Two 696 ball bearings (15 mm outside) lie flush with the top of a thrust block, round an upright 12 mm lift screw, and this part must hold them down. The block has two M3 threads, 11.5 mm to either side of the screw's axis.

The part also carries an upright tube, 16 mm outside and 14 mm inside, round the screw. At the bottom of the lift's travel the nut lands on that tube with up to 230 N. Round the tube stands a spiral spring cover whose wide end, 34 mm across, has to be kept on centre. A flat post rises beside the block, 22 mm from the axis. The machine is an indoor ultrasound scanner, built twice a year.

Everything here is round and on one axis, so the part is turned from aluminium 6061-T6 in one chucking, which keeps the seats concentric. Only the two screw holes are drilled afterwards.

The 12.6 mm bore clears the screw and the bearings' inner rings, and the face round it presses on the outer rings. A 16.1 mm seat, 6 mm deep, takes the tube, which is bonded in. Below the tube 2 mm of metal is left, and that lies straight on the outer ring and the block, so the nut's 230 N goes down in compression. On the tube's end it is 230/47 = 5 MPa.

A rim 4 mm high, 34.4 mm inside, centres the cover. The M3 heads sit on the floor between tube and cover. The outside is 40 mm, which leaves 2 mm to the post.

CAD program (build123d, mm):

```python
"""Guard foot. Clamps the thrust bearings, carries the guard tube and centres the cover's wide end."""

from build123d import *

UP = (0, 0, 1)
SIDES = (-1, 1)
CLEARANCE = {2: 2.4, 2.5: 2.9, 3: 3.4, 4: 4.5, 5: 5.5, 6: 6.6}
lead_in = 0.3
ring_clear = 12.6
cap_screw_x = 11.5
guard_d = 16
guard_seat = 6
guard_foot_d = 40
guard_floor = 8
guard_rim = 4
spiral_d = 34


def on(point, way, across=None):
    """The place at a point of a face whose outside looks that way."""
    return Location(Plane(origin=point, x_dir=across, z_dir=way))


def spun(profile):
    """A solid of revolution about z from its (radius, z) corners."""
    return Solid.revolve(Face(Wire.make_polygon([(r, 0, z) for r, z in profile])), 360, Axis.Z)


def turned(profile):
    add(spun(profile))


def sink_profile(points, way, profile):
    """Cuts a round hole at each point; the profile gives (radius, depth) from the mouth down."""
    tool = spun([(0, 0), *((r, -depth) for r, depth in profile), *([(0, -profile[-1][1])] if profile[-1][0] else [])])
    add([tool.moved(on(point, way)) for point in points], mode=Mode.SUBTRACT)


def drill(points, way, d, depth):
    sink_profile(points, way, [(d / 2, 0), (d / 2, depth)])


def bore(points, way, d, depth, both_ends=False):
    """A fitting hole with a lead-in."""
    far = [(d / 2, depth - lead_in), (d / 2 + lead_in, depth)] if both_ends else [(d / 2, depth)]
    sink_profile(points, way, [(d / 2 + lead_in, 0), (d / 2, lead_in), *far])


def ring_of(bore_d, outer_d, length, edge=0):
    """The profile of a plain ring that stands on z = 0, with its outer edges broken."""
    r, big = bore_d / 2, outer_d / 2
    outside = [(big - edge, 0), (big, edge), (big, length - edge), (big - edge, length)] if edge else [(big, 0), (big, length)]
    return [(r, 0), *outside, (r, length)]


height = guard_floor + guard_rim
with BuildPart() as part:
    turned(ring_of(ring_clear, guard_foot_d, height, 0.5))
    bore([(0, 0, height)], UP, spiral_d + 0.4, guard_rim)
    bore([(0, 0, guard_floor)], UP, guard_d + 0.1, guard_seat)
    drill([(s * cap_screw_x, 0, guard_floor) for s in SIDES], UP, CLEARANCE[3], guard_floor)

result = part.part
```
